We need a piece that joins a robot's elbow output to the smaller joint that turns its forearm. 300 a year, indoors.

Datum: the elbow axis, with 0° along the forearm.

- Elbow flange: 112 mm across, 6 mm thick, with twelve M4 through-threads on a 102 mm circle from 0°. Its spigot is 88 mm across and 3 mm high; a 3 mm dowel stands at radius 48, 6°. The elbow's housing has three zero ticks, 3 mm apart, which stand at 270° when the elbow is at zero.
- Forearm joint: a 74 mm face with twelve M3 threads on a 65 mm circle from 15°, a 52 mm recess 4 mm deep, and a 3 mm dowel at radius 29, 6°. Its barrel, 77 mm across, lies square to the elbow axis, its own axis 49 mm beyond the face, and runs on as the forearm toward 0°. Toward 180° it ends in a cap, 43 mm from the elbow axis, which goes on last.

Wiring with its plugs passes through the middle. Peak torque about the elbow axis is 157 N m.

Two screw rings of different size face opposite ways, so the piece is a stepped ring, turned from thick-walled 6061 tube and drilled from both sides. It is 20 mm thick between its two joint faces, and 23 mm with the spigot that enters the forearm joint's recess.

The M3 screws go in first, from the elbow side, with their heads in a 73 mm room over a 6 mm floor. They are of class 12.9. At 3.3 kN each and friction of 0.15, twelve of them hold 12 x 3300 x 0.15 x 0.0325 = 193 N m, above the 157 N m peak.

The M4 screws come from the forearm side. Three of the twelve places lie under the barrel, where no straight key reaches, so nine are drilled, from 60° to 300°. The screws at 150° and 210° pass the barrel's end only while its cap is off. Their heads sink 5.5 mm into the 16 mm rim. The 10.5 mm left under them lets an M4 x 16 use 5.5 mm of the flange's 6 mm of thread.

A 44 mm bore passes the wiring. Three ticks cut in the rim at 270° meet the elbow housing's zero ticks.

CAD program (FreeCAD, mm):

```python
"""Elbow adapter."""

import math
import FreeCAD as App
import Part
from FreeCAD import Vector

MODULE = dict(
    branch_d=(113, 74),
    tick=((8, 3), (6, 2)),  # length and pitch of the zero marks
    face_m=(4, 3), face_n=(12, 12), face_pcd=(102, 65),  # screw ring between modules and links
    spigot=(88, 52), dowel_r=(48, 29),
)
L, S = ({name: pair[k] for name, pair in MODULE.items()} for k in (0, 1))
VENT_D, TICK_W, TICK_DEPTH = 1.6, 1, 0.3
SPIGOT_L = 3
SPIGOT_PLAY = 0.1
DOWEL = 3
for m in (L, S):
    m["pitch"] = 360 / m["face_n"]
FORE_BORE = 44
ADAPTER_MARK = 270
ADAPTER_PIN_ANGLE = 170
ADAPTER_D, ADAPTER_RIM, ADAPTER_T, ADAPTER_WEB, ADAPTER_FLOOR, ADAPTER_ROOM = 112, 16, 20, 10.5, 6, 73
METRIC = {3: dict(clear=3.4, sink=6), 4: dict(clear=4.5, sink=7.5)}
UP, DOWN = Vector(0, 0, 1), Vector(0, 0, -1)


def polar(r, angle, z=0):
    return Vector(r * math.cos(math.radians(angle)), r * math.sin(math.radians(angle)), z)


def circle_of(pcd, count, z, start=0):
    return [polar(pcd / 2, start + 360 * k / count, z) for k in range(count)]


def holes(mouths, out, d, depth):
    return [Part.makeCylinder(d / 2, depth, mouth, out * -1) for mouth in mouths]


def chamfered(section):
    """The corners of a turned section given as (diameter, z) or (diameter, z, chamfer)."""
    points, corners = [Vector(p[0] / 2, 0, p[1]) for p in section], []
    for k, p in enumerate(points):
        if len(section[k]) > 2:
            corners += [p + (points[n % len(points)] - p).normalize() * section[k][2] for n in (k - 1, k + 1)]
        else:
            corners.append(p)
    return corners


def half(section):
    corners = chamfered(section)
    return Part.Face(Part.makePolygon(corners + corners[:1]))


def dowel_at(m, z=0):
    return polar(m["dowel_r"], m["pitch"] / 5, z)


def sunk_ring(m, z, side, web, reach, start, places):
    """Counterbored screws through a face at z, their heads on that side (1 or -1) of it."""
    size = METRIC[m["face_m"]]
    heads = circle_of(m["face_pcd"], m["face_n"], z + side * reach, start)[places]
    shanks = circle_of(m["face_pcd"], m["face_n"], z, start)[places]
    return (holes(heads, Vector(0, 0, side), size["sink"], reach - web)
            + holes(shanks, Vector(0, 0, -side), size["clear"], web))


def dowel_hole(m, z, out):
    return holes([dowel_at(m, z)], out, DOWEL + 0.1, 3)


def rim_marks(m, d, angle):
    """Three ticks on the rim of a piece that lies under an output flange."""
    length, pitch = m["tick"]
    x, r = d / 2 - TICK_DEPTH, TICK_W / 2
    marks = []
    for k in (-pitch, 0, pitch):
        a, b = Vector(x, k - r, TICK_W), Vector(x, k - r, -length)
        c, e = Vector(x, k + r, -length), Vector(x, k + r, TICK_W)
        outline = Part.Wire([
            Part.LineSegment(a, b).toShape(),
            Part.Arc(b, Vector(x, k, -length - r), c).toShape(),
            Part.LineSegment(c, e).toShape(),
            Part.LineSegment(e, a).toShape(),
        ])
        tick = Part.Face(outline).extrude(Vector(2 * TICK_DEPTH, 0, 0))
        marks.append(tick.rotated(Vector(0, 0, 0), UP, angle))
    return marks


ADAPTER_SECTION = [(FORE_BORE, -ADAPTER_T - SPIGOT_L, 1), (S["spigot"] - SPIGOT_PLAY, -ADAPTER_T - SPIGOT_L, 0.5), (S["spigot"] - SPIGOT_PLAY, -ADAPTER_T),
                   (S["branch_d"], -ADAPTER_T), (L["face_pcd"] - 10, -ADAPTER_RIM), (ADAPTER_D, -ADAPTER_RIM, 0.4), (ADAPTER_D, 0, 0.3),
                   (L["spigot"], 0, 0.4), (L["spigot"], -SPIGOT_L - 1), (ADAPTER_ROOM, ADAPTER_FLOOR - ADAPTER_T), (FORE_BORE, ADAPTER_FLOOR - ADAPTER_T, 1)]
IN_THE_CLEAR = slice(2, -1)  # of the ring's twelve places, the nine that the forearm joint's barrel doesn't stand over while its cap is off
ADAPTER_HOLES = [*sunk_ring(L, 0, -1, ADAPTER_WEB, ADAPTER_RIM, 0, IN_THE_CLEAR),
                 *dowel_hole(L, 0, UP), *dowel_hole(S, -ADAPTER_T, DOWN),
                 *holes([polar(ADAPTER_D / 2, ADAPTER_PIN_ANGLE, -ADAPTER_RIM / 2)], polar(1, ADAPTER_PIN_ANGLE), VENT_D, 2),
                 *holes(circle_of(S["face_pcd"], S["face_n"], -ADAPTER_T, S["pitch"] / 2), DOWN, METRIC[S["face_m"]]["clear"], ADAPTER_FLOOR)]
ADAPTER_MARKS = rim_marks(L, ADAPTER_D, ADAPTER_MARK)

part = half(ADAPTER_SECTION).revolve(Vector(0, 0, 0), UP, 360)
part = part.cut(ADAPTER_HOLES)
part = part.cut(ADAPTER_MARKS)

result = part
Part.show(result)
```
